- Closes one side of a robot thumb's base segment over its actuator and steel side plate. 1,000 a year, indoors, handled often.
- Datum: the segment's root pivot. X runs to the next joint, Y to the gripping side; Z 0 is the mid-plane, and this part lies on the −Z side.
- Side plate: outer face at Z −8, with pivot eyes at (0, 0), (45, 4.3) and (4.6, −9).
- Metal sleeves, 3.02 mm across, stand out to Z −9.15 at (0, 0) and (45, 4.3). M2 screws with heads 4 mm wide and 0.6 high clamp on their ends.
- Actuator: X 9 to 40, Y −16 to 7, Z to −5.4. The grip of its lead reaches Y 9.2 at X 25 to 34, Z to −2.5; the lead, 2.3 mm across, runs from there to the root under the cover.
- Facing cover: meets this one at Z 0 and has bosses with 1.6 mm pilot holes at (0.1, −11.6) and (42.4, −16.4).
- Next segment: rounded to 5.2 mm about (52.8, −0.7); it turns 50° about (54, 0).

The cover must come off for service and must not be squeezed by the pivot screws. A half shell, moulded in PC-ABS and split on the mid-plane, goes on sideways after the thumb is pinned together.

Its skin follows the actuator's bulk and is 1.3 mm thick along the back and the gripping side. Inside, a flat at Z −8.1 clears the plate by 0.1 mm; over the middle of this flat the skin is 1.9 to 2.0 mm thick, without the rib, and it thins to 1.3 to 1.6 mm at the flat's edges. At the two sleeves the wall under the screw heads is 1.0 mm, to Z −9.1. The sleeves stand 0.05 mm further out, so the heads clamp metal and sit sunk in their recesses.

Two bosses reach to the mid-plane for thread-forming 2 × 14 screws. Their heads seat at Z −8.4, which leaves 5.6 mm of thread in the facing cover.

The far edge is hollowed to 5.9 mm to let the next segment turn. Outer edges have 1° of draft. Just beyond the open edge the mould's steel shuts at 4°, so it doesn't scrape. A rib 0.3 mm high runs along the side.

CAD program (CadQuery, mm):

```python
"""Thumb back cover."""

import math
import cadquery as cq

SLEEVE = 3
LONG_SLEEVE = 16.2
SEAT_WALL = 1
CLEAR = {1.2: 1.3, 1.6: 1.8, 2: 2.2, 2.5: 2.7, 3: 3.2}  # ISO 273, fine, but medium for M1.6
SHELL_SCREW = 2
SHELL_SINK = 3.3
DRAFT, SHUT_OFF = 1, 4  # lean of a moulded wall, and of steel that shuts on steel beyond a shell's open edge
BEND_TAIL = (4.6, -9)
SPACER_AT = (45, 4.3)
COVER_SKIN = [(-5, -12.5, 6, 10, 5), (1, -14.6, 10.4, 10.1, 4.8), (10, -16.9, 13.2, 10, 4.4), (26, -18.8, 12.6, 10, 4.4),
              (43, -19.6, 10.7, 10.1, 5.4), (52, -19.2, 9, 10.1, 5.8), (60, -18.2, 7.6, 10.1, 5.8)]
COVER_EDGE = [(0, 0, 3.4), (-1, -22, 1), (56, -22, 1), (56.4, -17.2, 0.6), (47.4, -12.4, -3.6), (52.6, -0.9, -5.9), (49, 5.5, 1),
              (48.4, 16, 1), (14.5, 16, 1), (6.2, 6.2, -2.9)]
COVER_RIB, COVER_RIB_HIGH = [(9.5, 1.6, 1), (26, 17, 20), (43, -4, 1), (26.4, 19.1, -20)], 0.3  # along the side, from the root towards the next segment
COVER_WALL, COVER_SCREWS, COVER_SCREW_SEAT = 1.3, [(0.1, -11.6), (42.4, -16.4)], 8.4


def polar(radius, angle, about=(0, 0)):
    return about[0] + radius * math.cos(math.radians(angle)), about[1] + radius * math.sin(math.radians(angle))


COVER_SLEEVES = [(0, 0), SPACER_AT]


def lobes(circles, z):
    """The outline at z of a band laid anticlockwise round circles (x, y, r); a negative r is a hollow."""
    lines = []
    for (x0, y0, r0), (x1, y1, r1) in zip(circles, circles[1:] + circles[:1]):
        out = math.degrees(math.atan2(y1 - y0, x1 - x0) - math.acos((r0 - r1) / math.hypot(x1 - x0, y1 - y0)))
        lines.append((polar(r0, out, (x0, y0)), polar(r1, out, (x1, y1)), out))
    outline = cq.Workplane("XY", origin=(0, 0, z)).moveTo(*lines[-1][1])
    for (x, y, r), before, after in zip(circles, lines[-1:] + lines, lines):
        turn = (after[2] - before[2]) % 360 - (360 if r < 0 else 0)
        outline = outline.threePointArc(polar(r, before[2] + turn / 2, (x, y)), after[0]).lineTo(*after[1])
    return outline.close().val()


def drafted(circles, parting, angle=DRAFT):
    """A prism along Z on lobes, which tapers both ways from its parting."""
    slope = math.tan(math.radians(angle))
    return cq.Solid.makeLoft([lobes([(x, y, r - slope * abs(z)) for x, y, r in circles], parting + z) for z in (-12, 0, 12)], True)


def section(x, y0, y1, width, power, slope, top, spans):
    """The outline across X at x, from top down to -width. Fullness 2 is an ellipse, 6 nearly square; it leans in by slope, the draft."""
    y, half, high = (y0 + y1) / 2, (y1 - y0) / 2, -width - top
    lean = slope * abs(high)
    fine = []
    for k in range(401):
        t = k * math.pi / 400
        rise = abs(math.sin(t)) ** (2 / power) if 0 < k < 400 else 0
        fine.append((x, y + (half - lean * rise) * math.copysign(abs(math.cos(t)) ** (2 / power), math.cos(t)), top + high * rise))
    run = [0]
    for a, b in zip(fine, fine[1:]):
        run.append(run[-1] + math.dist(a, b))
    points = [fine[0]]
    for k in range(1, spans):
        s = run[-1] * k / spans
        i = sum(r <= s for r in run) - 1
        points.append(tuple(a + (b - a) * (s - run[i]) / (run[i + 1] - run[i]) for a, b in zip(fine[i], fine[i + 1])))
    points.append(fine[-1])
    ways = [cq.Vector(0, -lean, sign * high).normalized() * (run[-1] / spans) for sign in (1, -1)]
    curve = cq.Edge.makeSpline([cq.Vector(*p) for p in points], tangents=ways, parameters=list(range(spans + 1)), scale=False)
    return cq.Wire.assembleEdges([curve, cq.Edge.makeLine(cq.Vector(x, y0, top), cq.Vector(x, y1, top))])


def even(rows, count):
    """Rows at even steps, on curves that pass through the given ones and never overshoot them."""
    steps = [math.hypot(b[0] - a[0], max(abs(v - u) for u, v in zip(a[1:4], b[1:4]))) for a, b in zip(rows, rows[1:])]
    rates = [[(v - u) / h for u, v in zip(a, b)] for a, b, h in zip(rows, rows[1:], steps)]
    slopes = [rates[0], *([2 * p * q / (p + q) if p * q > 0 else 0 for p, q in zip(a, b)] for a, b in zip(rates, rates[1:])), rates[-1]]
    out = []
    for i in range(count):
        s, k = i * sum(steps) / (count - 1), 0
        while k < len(steps) - 1 and s > steps[k]:
            s, k = s - steps[k], k + 1
        t, h = s / steps[k], steps[k]
        out.append([(1 + 2 * t) * (1 - t) ** 2 * a + t * (1 - t) ** 2 * h * p + t * t * (3 - 2 * t) * b + t * t * (t - 1) * h * q
                    for a, b, p, q in zip(rows[k], rows[k + 1], slopes[k], slopes[k + 1])])
    return out


def limb(rows, wall=0, past=0, count=18, spans=16):
    """The lower half of the skin of a digit, or what lies a wall inside it (outside, if negative): rows are
    (along, back, front, half width, fullness). past carries it beyond its open ends and its parting."""
    near = [(rows[max(k - 1, 0)], rows[min(k + 1, len(rows) - 1)]) for k in range(len(rows))]
    rows = [[r[0], *(r[i] + wall * math.hypot(1, (b[i] - a[i]) / (b[0] - a[0])) * (1 if i == 1 else -1) for i in (1, 2, 3)), r[4]]
            for r, (a, b) in zip(rows, near)]
    rows[0][0] -= past
    rows[-1][0] += past
    return cq.Solid.makeLoft([section(*r, math.tan(math.radians(1.5)), past, spans) for r in even(rows, count)])


def cones(points, z, radius, end_radius, height, up=1):
    """Cones at points, which start at z and rise, or sink if up is -1."""
    cone = cq.Solid.makeCone(radius, end_radius, height, cq.Vector(0, 0, 0), cq.Vector(0, 0, up))
    return cq.Workplane("XY", origin=(0, 0, z)).pushPoints(points).eachpoint(lambda loc: cone.moved(loc), True)


def screw_seats(points, length):
    """Through holes for the thumb's screws, with a round seat for the head on -Z."""
    holes = cq.Workplane("XY").pushPoints(points).circle(CLEAR[SLEEVE] / 2).extrude(15, both=True)
    heads = cq.Workplane("XY", origin=(0, 0, -length / 2 - SEAT_WALL)).pushPoints(points).circle(2.15).extrude(-4)
    return holes.union(heads)


def thumb_cover_outside():
    return (
        cq.Workplane(obj=limb(COVER_SKIN, -COVER_RIB_HIGH))
        .intersect(cq.Workplane(obj=drafted(COVER_RIB, 1)))
        .union(cq.Workplane(obj=limb(COVER_SKIN)))
        .intersect(cq.Workplane(obj=drafted(COVER_EDGE, 1)))
        .cut(screw_seats(COVER_SLEEVES, LONG_SLEEVE))
        .cut(cq.Workplane("XY", origin=(0, 0, -COVER_SCREW_SEAT)).pushPoints(COVER_SCREWS).circle(SHELL_SINK / 2).extrude(-3))
        .cut(cones(COVER_SCREWS, -COVER_SCREW_SEAT, CLEAR[SHELL_SCREW] / 2 + 0.1, CLEAR[SHELL_SCREW] / 2 - 0.02, COVER_SCREW_SEAT + 0.5))
    )


def thumb_cover_room():
    """The room ends just outside the cover's edge, on faces that lean enough for the mould to shut on them."""
    above_seats = cq.Workplane("XY", origin=(25, 0, -LONG_SLEEVE / 2)).box(100, 100, 20, centered=(True, True, False))
    beyond = drafted([(x, y, r + 0.7) for x, y, r in COVER_EDGE], 2, SHUT_OFF)
    return (
        cq.Workplane(obj=limb(COVER_SKIN, COVER_WALL, past=1))
        .intersect(above_seats)
        .union(cones([*COVER_SLEEVES, BEND_TAIL], 0, 3.1, 2.95, LONG_SLEEVE / 2, up=-1))  # flat seats for the plate's eyes
        .cut(cones(COVER_SCREWS, 1, 1.95, 2.15, 10, up=-1))
        .intersect(cq.Workplane(obj=beyond))
    )


result = thumb_cover_outside().cut(thumb_cover_room())
```
